- Closes the top of a silicone valve: backs the upper rod seal and guides the stem.
- Fits a 12 mm bore in stainless steel. Datum: the seal's upper face. An air cylinder's flat face closes the bore 20 mm above and holds the gland down.
- Stem: 6 mm, ground stainless, moving 5 mm.
- The stem is screwed to the cylinder's 8 mm rod. The rod's end stands at 14.5 mm when up and 9.5 when down.
- The seal is 6 x 12 mm and carries 6 bar from below.
- Dry above the seal.
- Removed by hand when the seal is changed.
- 300 a year.

The seal pushes up with 0.6 x π/4 x (12² - 6²) = 51 N, so the gland is a plug that fills the space between seal and cylinder, 20 mm long. It needs no thread or screw of its own.

Brass is the choice because the stem rubs in it, and stainless on stainless would gall. It turns quickly from bar.

The outside is 11.9 mm, a slip fit, with a 0.3 mm chamfer to start it in the bore. The guide is 6.1 mm wide and 3 mm long. That leaves the seal a gap of only 0.05 mm a side to creep into. The 3 mm floor is sheared by 51 N over 85 mm², or 0.6 MPa.

Above the floor the bore opens to 9 mm. The 8 mm rod has 0.5 mm of air a side there, and at the bottom of its stroke it still stops 6.5 mm above the floor.

The part in CadQuery (millimetres):

```python
"""Stem gland."""

import cadquery as cq

VALVE_BORE = 12
STEM_D = 6
ROD_D = 8

GLAND_D, GLAND_L, GLAND_FLOOR, GLAND_BORES = VALVE_BORE - 0.1, 20, 3, (STEM_D + 0.1, ROD_D + 1)

# backs the upper seal, guides the stem and leaves room for the cylinder's rod
gland = (
    cq.Workplane("XY")
    .circle(GLAND_D / 2)
    .extrude(GLAND_L)
    .faces("<Z")
    .chamfer(0.3)
    .faces(">Z")
    .workplane()
    .cboreHole(GLAND_BORES[0], GLAND_BORES[1], GLAND_L - GLAND_FLOOR)
)

result = gland
```
